- Body of a two-pole DC motor. It joins two end shields, holds two magnets and returns their flux, 1.7 mWb each way round.
- Datum: front end and axis; angles from the index pin, anticlockwise seen from the rear.
- Shields: 211 mm apart, 122 mm outside. Spigots 115.93 x 6 mm enter both ends.
- Index pin: 3 mm, in the rear spigot, 2.5 mm from the rear end.
- Magnets: outside radius 55.4 mm, 112 mm long from 73.5, each spanning 130 degrees, centred at 45 and 225. Fitted from the rear and glued.
- Terminal box: M4 screw at 194, 12.5 mm to the anticlockwise side of the pin's line; earth screw M4 at 196.5, 10.5 mm to the other.
- Optional foot: M6 at 41.5 and 105, at 166 and 194 degrees.
- 3,000 a year.

The tube is part of the magnetic circuit, so it has to be steel. Mild steel plate is rolled and welded, then turned and bored. The seam lies behind the middle of a magnet, at 45 or 225 degrees, where the flux parts and hardly any crosses it; between the magnets, all 1.7 mWb would.

The wall is 6 mm, and 5.5 mm behind the magnets. If the flux spreads over the full length, 1.7 mWb / (5.5 x 211 mm) gives about 1.5 T, which mild steel carries.

Both ends are bored 116 mm and 6.5 mm deep, half a millimetre more than the spigots, so the shields meet the tube's ends. From the rear a 111 mm seat runs in to 73.5, where the 110 mm bore leaves a step. The magnets stop against it and have 0.1 mm round them for glue.

A notch 3.2 mm wide and 4.5 mm deep takes the index pin. The two foot holes at 105 open onto a magnet, so screws there may enter 5 mm at most.

The part in build123d (millimetres):

```python
"""Frame tube."""

from build123d import *

MOTOR_D, TUBE_T, TUBE_AT, TUBE_L, REGISTER_D, REGISTER_L = 122, 6, 25, 211, 116, 6
INDEX_NOTCH = (3.2, 4.5)
BASE_HOLES, BASE_ANGLE = (41.5, 105), 14  # for the removable foot, along the tube; its screws enter 5 at most
REAR_AT = TUBE_AT + TUBE_L
BOX_AT = 234
BOX_SCREWS = [(-15, -12.5), (15, 12.5)]
EARTH_AT = (-12.5, 10.5)
CORE_AT = 107
CORE_L = 95
MAGNET_L = 112
MAGNET_SEAT = 111
MAGNET_AT = CORE_AT + (CORE_L - MAGNET_L) / 2  # against the end of their bored seat
UP, DOWN = (Align.CENTER, Align.CENTER, Align.MIN), (Align.CENTER, Align.CENTER, Align.MAX)
CUT = Mode.SUBTRACT


def drill(places, d, depth):
    with Locations(*places):
        Cylinder(d / 2, depth, align=DOWN, mode=CUT)


def level(z):
    return Plane.XY.offset(z)


def make_ring(bore, outside, width):
    with BuildPart() as ring:
        Cylinder(outside / 2, width, align=UP)
        Hole(bore / 2)
    return ring.part


def radial(angle, z):
    """A place on the motor's skin, looking outward."""
    return Rot(0, 0, angle) * Pos(MOTOR_D / 2, 0, z) * Rot(0, 90, 0)


BASE_SEATS = [radial(180 + s * BASE_ANGLE, z) for s in (-1, 1) for z in BASE_HOLES]
BOX_SEAT, REAR_BOX_SEAT, FRAME_EARTH = (Pos(0, -y) * radial(0, BOX_AT + x - z) for (x, y), z in zip([*BOX_SCREWS, EARTH_AT], (TUBE_AT, REAR_AT, TUBE_AT)))

with BuildPart() as tube:
    add(make_ring(MOTOR_D - 2 * TUBE_T, MOTOR_D, TUBE_L))
    drill([level(REGISTER_L + 0.5), level(TUBE_L)], REGISTER_D, REGISTER_L + 0.5)
    drill([level(TUBE_L)], MAGNET_SEAT, REAR_AT - MAGNET_AT)
    with Locations((MOTOR_D / 2, 0, TUBE_L)):
        Box(2 * TUBE_T, *INDEX_NOTCH, align=DOWN, mode=CUT)
    drill(BASE_SEATS, 6, 2 * TUBE_T)
    drill([BOX_SEAT, FRAME_EARTH], 4, 2 * TUBE_T)

result = tube.part
```
